This is the frame of a humanoid robot's head, under a 3 mm soft face 130 mm wide that seventeen cords pull from behind; head loads on the neck reach 6 N m, and fifty are needed a year. From the neck axis on the neck yoke's top face, it mates (across, forward, up, in mm) with four M4 yoke threads at ±11, ±10, 0; 28 mm eyeballs at ±35, 73, 37, their posts screwed from below at ±4.3, 60 and 48; jaw pivots at ±43, 40, −9; the cord that opens the jaw, which rises on the left only, at 44.5, 26; upper teeth at 0, 71, −25; and the face's rim screws at about ±63, 33, and 19, 51 and 81. Behind the axis come a servo rack screwed at ±24, −46, two cables, 4 and 3 mm thick, side by side at 0, −52, and helmet screws, driven from the sides, at ±56, −12, 9 and ±44, −52, 9.

So many seats at odd angles on one curved body suit sintered PA12: one piece keeps eyes, jaw and face in line, with no tooling. It stays unpainted, as it is hidden.

The front follows the face's smooth form, without nose, lips and lids, 3.1 mm under its surface. The soft skin is thicker at those features, and is backed with 0.1 mm to spare. The front is a wall about 2.4 mm thick. A flat 4 mm floor takes the neck yoke, eye posts and servo rack, so the main loads pass through the floor and not the thin face.

Thirteen of the cords leave through short slots in the front, which set the direction in which each draws the skin. Two openings in the floor let the mouth's cords pass. The eye openings clear the eyeballs by 3.5 mm for the lids. Lugs under the floor carry the jaw screws, and thicker pads at the sides take the helmet and rim screws.

CAD program (FreeCAD, mm):

```python
"""Skull. The origin is on the ground under the robot, which faces -y with its left side at +x; the brief's datum is at (0, 8, 1513)."""

import math
import FreeCAD as App
import Part
from FreeCAD import Vector

CLEARANCE = {2: 2.4, 3: 3.4, 4: 4.5}
WALL = 2.5
GLUE = 0.1
SKULL_Z, SKULL_T, FACE_BACK, SKIN = 1513, 4, -20, 3
EYE = (35, -65, 1550)
EYE_R = 14
MOUTH_Z = 1483
LIP_X = 10
JAW_AXIS = (43, -32, 1504)
JAW_HORN = (44.5, -18, 1504)  # a cord lifts it to open the mouth, and the skin shuts it
YOKE_BOLTS, RACK_SCREWS, EYE_SCREWS, HELMET_POSTS = [(11, -2), (11, 18)], [(24, 54)], (-52, -40), {"front": (56, 20, 1522), "back": (44, 60, 1522)}
FACE_ROWS = [(1444, 17, -70), (1447, 26, -80), (1453, 34, -87), (1463, 43, -90), (1477, 52, -90), (1493, 59, -91), (1516, 64, -91), (1547, 65, -90), (1572, 65, -91), (1598, 63, -90),
             (1618, 57, -84), (1634, 45, -73)]
SKIN_SCREWS = (1532, 1564, 1594)
FACE_HOLLOWS = [(30, 1553, 19, 15, -4), (36, 1520, 22, 20, 4.5)]
X, Y, Z = Vector(1, 0, 0), Vector(0, 1, 0), Vector(0, 0, 1)


def both(points):
    """The points and their mirror images across x = 0."""
    return [(s * p[0], *p[1:]) for p in points for s in ((1, -1) if p[0] else (1,))]


def whole(half):
    """An outline from its half on the +x side."""
    return [*half, *((-p[0], *p[1:]) for p in half[::-1] if p[0])]


def polygon(points):
    """A face through points (u, v)."""
    return Part.Face(Part.makePolygon([Vector(u, v, 0) for u, v in [*points, points[0]]]))


def rectangle(u0, u1, v0, v1, radius):
    return belt([(u0 + radius, v0 + radius, radius), (u1 - radius, v0 + radius, radius), (u1 - radius, v1 - radius, radius), (u0 + radius, v1 - radius, radius)])


def belt(wheels):
    """A face whose edge runs anticlockwise round circles (u, v, r); r = 0 is a corner."""
    following = [*wheels[1:], wheels[0]]
    runs = []
    for (u0, v0, r0), (u1, v1, r1) in zip(wheels, following):
        heading = math.atan2(v1 - v0, u1 - u0) + math.asin((r1 - r0) / -math.hypot(u1 - u0, v1 - v0))
        normal = Vector(math.sin(heading), -math.cos(heading), 0)
        runs.append((Vector(u0, v0, 0) + normal * r0, Vector(u1, v1, 0) + normal * r1, heading))
    edges = []
    for (u, v, r), (a, b, heading), (c, _, turned) in zip(following, runs, [*runs[1:], runs[0]]):
        edges.append(Part.LineSegment(a, b).toShape())
        if r:
            middle = heading + (turned - heading) % (2 * math.pi) / 2
            edges.append(Part.Arc(b, Vector(u + r * math.sin(middle), v - r * math.cos(middle), 0), c).toShape())
    return Part.Face(Part.Wire(edges))


def prism(axis, face, low, high):
    """Extrudes a face from low to high along "x" (drawn in y, z), "y" (in x, z) or "z" (in x, y)."""
    way, turn = {"x": (X, App.Rotation(Vector(1, 1, 1), 120)), "y": (Y, App.Rotation(X, 90)), "z": (Z, App.Rotation())}[axis]
    face.Placement = App.Placement(way * low, turn)
    return face.extrude(way * (high - low))


def block(x0, x1, y0, y1, z0, z1):
    return Part.makeBox(x1 - x0, y1 - y0, z1 - z0, Vector(x0, y0, z0))


def peg(d, start, end):
    run = Vector(*end) - Vector(*start)
    return Part.makeCylinder(d / 2, run.Length, Vector(*start), run)


def bore(d, points, way, depth):
    """Holes that enter at points on a face that looks along way."""
    return [Part.makeCylinder(d / 2, depth, Vector(*p), way * -1) for p in points]


def clear(m, points, way, depth):
    """Clearance holes for screws."""
    return bore(CLEARANCE[m], points, way, depth)


def smooth(rows, z):
    """The row at z, on curves that pass through the given rows and never overshoot them."""
    k = min(max(sum(r[0] <= z for r in rows) - 1, 0), len(rows) - 2)
    rates = [[(v - u) / (b[0] - a[0]) for u, v in zip(a, b)] for a, b in zip(rows, rows[1:])]
    slopes = [rates[0], *([2 * p * q / (p + q) if p * q > 0 else 0 for p, q in zip(a, b)] for a, b in zip(rates, rates[1:])), rates[-1]]
    h = rows[k + 1][0] - rows[k][0]
    t = (z - rows[k][0]) / h
    return [(1 + 2 * t) * (1 - t) ** 2 * a + t * (1 - t) ** 2 * h * p + t * t * (3 - 2 * t) * b + t * t * (t - 1) * h * q for a, b, p, q in zip(rows[k], rows[k + 1], slopes[k], slopes[k + 1])]


def swelling(x, z, features):
    return sum(h * math.exp(-(((x - at) / w) ** 2) - ((z - level) / t) ** 2) for u, level, w, t, h in features for at in {u, -u})


def face_half(z, depth=0.0):
    return smooth(FACE_ROWS, z - depth * max(1470 - z, 0) / (1470 - FACE_ROWS[0][0]))[1:]


def face_y(x, z, depth):
    """The smooth surface that lies depth under the face."""
    half, front = face_half(z, depth)
    u = min(abs(x) / (half - depth), 1)
    power = 2.2 + 0.5 * min((z - FACE_ROWS[0][0]) / 90, 1)
    lift = swelling(x, z, FACE_HOLLOWS)
    return FACE_BACK + (front + depth - lift - FACE_BACK) * (1 - u**power) ** (1 / power)


def face_solid(depth, past):
    """All that lies behind the surface depth under the face; past: how far it runs out at the back and the top."""
    low, top = FACE_ROWS[0][0] + depth, FACE_ROWS[-1][0]
    rows, across = 24, 10
    wires = []
    for k in range(rows + 1):
        t = k / rows
        z = low + (top - low) * (t - 0.075 * math.sin(math.pi * t) * (1 - t) * 4)
        half = face_half(z, depth)[0] - depth
        xs = [half * math.sin(math.pi / 2 * (0.55 * u + 0.45 * u**3 + 0.25 * u * u * u * (1 - u * u) * 2)) for u in (i / across for i in range(-across, across + 1))]
        points = [Vector(x, face_y(x, z, depth), z + past * (k == rows)) for x in xs]
        ends = [points[-1], points[-1] + Y * (1 + past), points[0] + Y * (1 + past), points[0]]
        curve = Part.BSplineCurve()
        curve.interpolate(Points=points, Parameters=[float(i) for i in range(len(points))])
        wires.append(Part.Wire([curve.toShape(), *(Part.LineSegment(a, b).toShape() for a, b in zip(ends, ends[1:]))]))
    return Part.makeLoft(wires, True, False, False, 8)


def eye_patch(x, more):
    """Where the skin is thick, round an eye."""
    return belt([(x, EYE[2], 18 + more), (0.74 * x, EYE[2], 15 + more)])


def skin_screws():
    """They clamp the skin's rim to the skull, under the helmet."""
    return [(round(face_half(z)[0]) - 1, FACE_BACK - 5, z) for z in SKIN_SCREWS]


ANCHORS = [("upper lip", 0, 1493, 0, 6), *((f"{hand} {name}", side * x, z, side * dx, dz) for hand, side in (("left", 1), ("right", -1)) for name, x, z, dx, dz in (
    ("upper lip", 13, 1493, 0, 6), ("lower lip", LIP_X, 1474, 0, 0), ("smile", 27, 1493, 3, 5), ("lip corner", 27, 1474, 0, 0), ("inner brow", 16, 1573, 0, 6), ("outer brow", 42, 1575, 0, 6),
    ("cheek", 38, 1521, 3, 5), ("nose", 14, 1522, 0, 6)))]
EYE_POST_X = 4.3

top, (jx, jy, jz) = SKULL_Z + SKULL_T, JAW_AXIS
skull = face_solid(SKIN + GLUE, -0.5)
room = face_solid(SKIN + WALL, 2)
room = room.cut(block(-80, 80, -58, 0, SKULL_Z, top))
room = room.cut(block(-80, 80, -120, -66, 1480, MOUTH_Z + 7))  # palate
for x, y, z in both(skin_screws()):
    room = room.cut(peg(7, (0.84 * x, y, z), (2 * x, y, z)))
skull = skull.cut(room)
skull = skull.cut(block(-80, 80, -120, 0, 1400, MOUTH_Z + 5))
skull = skull.cut(block(-80, 80, -60, 0, 1400, SKULL_Z))
plate = prism("z", polygon(whole([(56, FACE_BACK - 2), (56, 40), (44, 54), (44, 65), (20, 72)])), SKULL_Z, top)
skull = skull.fuse(plate).removeSplitter()
for centre in both([EYE]):
    skull = skull.cut(prism("y", eye_patch(centre[0], 0.5), centre[1] - 40, centre[1] - 4))
    skull = skull.cut(Part.makeSphere(EYE_R + 3.5, Vector(*centre)))
for side in (1, -1):
    lug = prism("x", belt([(jy, jz, 4.5), (jy + 7, SKULL_Z + 1, 0), (jy - 7, SKULL_Z + 1, 0)]), *sorted((side * (jx - 9), side * (jx - 0.3))))
    skull = skull.fuse(lug).removeSplitter()
    skull = skull.cut(bore(2.3, [(side * (jx - 0.3), jy, jz)], X * side, 9))
    for x, y, z in HELMET_POSTS.values():
        skull = skull.fuse(block(*sorted((side * (x - 11), side * x)), y - 5, y + 5, SKULL_Z + 1, z + 5)).removeSplitter()
        skull = skull.cut(bore(2.3, [(side * x, y, z)], X * side, 11))
    skull = skull.cut(clear(2, [(side * EYE_POST_X, y, SKULL_Z) for y in EYE_SCREWS], Z * -1, SKULL_T))
for x, y, z in both(skin_screws()):
    skull = skull.cut(bore(1.7, [(x, y, z)], X * math.copysign(1, x), 14))
skull = skull.cut(clear(4, both([(x, y, top) for x, y in YOKE_BOLTS]), Z, SKULL_T))
skull = skull.cut(clear(3, both([(x, y, top) for x, y in RACK_SCREWS]), Z, SKULL_T))
skull = skull.cut(bore(12, [(0, 60, top)], Z, SKULL_T))
for x0, x1 in ((-28, -9.5), (9.5, 28)):
    skull = skull.cut(prism("z", rectangle(x0, x1, -50, -30, 4), SKULL_Z, top))  # the lip cords' way
for _, x, z, dx, dz in ANCHORS:
    if dz:
        skull = skull.cut(prism("y", belt([(x, z, 1.5), (x + dx, z + dz, 1.5)]), -120, -62))
for d, depth in ((5, 1), (3, SKULL_T)):
    skull = skull.cut(bore(d, [(*JAW_HORN[:2], top)], Z, depth))  # the jaw cord's way

result = skull.removeSplitter()
Part.show(result)
```
